A joint drive on an exoskeleton has a round cover with an open mouth. Please design the lid for it. Carers take it off without tools, in a hurry, to reach a brake release underneath.

Zero is the cover's outer rim. The mouth has a recess 74 mm across and 1.2 deep, then a 71 mm hole whose inner edge is at −6.5. Under the lid, the release wheel, 30 mm across, can rise to +1.75, and a pin head at up to 24 mm radius reaches +0.35. A 64 mm cap fills the middle up to −3 and a floor lies at −11. Plugs cross the ring between them at the top and at 116° clockwise, each about 15° to either side. The lid may stand out by 6 mm at most. Only fingers and knocks load it. Indoors. 15 a year.

The lid has to hold by itself and yield to a fingernail, so it snaps in, and the catches are part of it. Powder-printed PA12 bends far enough for that and needs no mould.

Three catches stand at 60°, 180° and 300°, clear of both plugs. Each is 1 mm thick and 14° wide, with a barb that reaches 0.8 mm behind the hole's edge. Both flanks of the barb are ramped, so it slides out as well as in. Bending by 0.8 mm over 6.1 mm strains the root by about 3%. How firmly the lid holds is still to be tried.

The top is a shallow dome, 1.2 mm thick and 4 mm proud, which clears the raised wheel by about 0.4 mm at its edge. The rim is 73.4 mm across, for 0.3 mm of play all round. A tab 12 mm wide and 2 mm thick lies right over the lower catch, which should come free first. It is rooted in the dome, with its underside at +0.2, and reaches out to 44 mm radius, where the cover's rounded outside has fallen to −2.4, so that a fingernail has 2.6 mm to get under it. A mere notch in the rim would give a fingernail no hold: it would go straight down to the recess's floor and leave no edge to lift.

The part in FreeCAD (millimetres):

```python
"""Drum cap: the lid over the brake's release. Z runs outward and Y up; the brief's zero, the cover's outer rim, lies at Z = 71.

A fingernail under the tab lifts the lid off, lower catch first.
"""

import math

import FreeCAD as App
import Part
from FreeCAD import Vector

DRUM_END = 71
DRUM_EYE_R = 37
BLUE_TOP = 75
DRUM_CEILING = 64.5
MOUTH_R, BLUE_SEAT, BLUE_WALL = DRUM_EYE_R - 1.5, DRUM_END - 1.2, 1.2
CATCH_ANGLES, CATCH_ARC, CATCH_T, CATCH_BARB = (60, 180, 300), 14, 1, 0.8  # the lid's catches, ramped both ways
TAB_W, TAB_T, TAB_Z = 12, 2, DRUM_END + 0.2  # the fingernail's tab, over the lower catch
TAB_ROOT, TAB_END = 31, 44  # from within the dome's wall to where the cover's outside has fallen away

ORIGIN, AXIS_Z = Vector(0, 0, 0), Vector(0, 0, 1)


def dome_arc(top, radius, z):
    """An arc in XZ, level at the axis at height top, down to (radius, z)."""
    drop = top - z
    sphere_r = (radius**2 + drop**2) / (2 * drop)
    middle = Vector(radius / 2, 0, top - sphere_r + math.sqrt(sphere_r**2 - (radius / 2) ** 2))
    return Part.Arc(Vector(0, 0, top), middle, Vector(radius, 0, z)).toShape()


r, hook = DRUM_EYE_R - 0.3, MOUTH_R - 0.1
rim = Part.makePolygon([Vector(r, 0, DRUM_END), Vector(r, 0, BLUE_SEAT), Vector(hook - CATCH_T, 0, BLUE_SEAT),
                        Vector(hook - CATCH_T, 0, DRUM_END - 0.7)])
outside = dome_arc(BLUE_TOP, r, DRUM_END)
inside = dome_arc(BLUE_TOP - BLUE_WALL, hook - CATCH_T, DRUM_END - 0.7)
middle = Part.makeLine(Vector(0, 0, BLUE_TOP - BLUE_WALL), Vector(0, 0, BLUE_TOP))
profile = Part.Face(Part.Wire([outside] + rim.Edges + [inside, middle]))
cap = profile.revolve(ORIGIN, AXIS_Z, 360)

points = [(hook - CATCH_T, BLUE_SEAT), (hook, BLUE_SEAT), (hook, DRUM_CEILING + 0.1), (MOUTH_R + CATCH_BARB, DRUM_CEILING - CATCH_BARB),
          (hook - 0.2, DRUM_CEILING - 3), (hook - CATCH_T, DRUM_CEILING - 3)]
catch = Part.Face(Part.makePolygon([Vector(0, y, z) for y, z in points + points[:1]]))
catches = []
for angle in CATCH_ANGLES:
    start = catch.rotated(ORIGIN, AXIS_Z, -angle - CATCH_ARC / 2)
    catches.append(start.revolve(ORIGIN, AXIS_Z, CATCH_ARC))

tab = Part.makeBox(TAB_W, TAB_END - TAB_ROOT, TAB_T, Vector(-TAB_W / 2, -TAB_END, TAB_Z))
corners = [e for e in tab.Edges
           if abs(e.CenterOfMass.y + TAB_END) < 0.01 and abs(abs(e.CenterOfMass.x) - TAB_W / 2) < 0.01]
tab = tab.makeFillet(3, corners)

result = cap.multiFuse(catches + [tab]).removeSplitter()
Part.show(result)
```
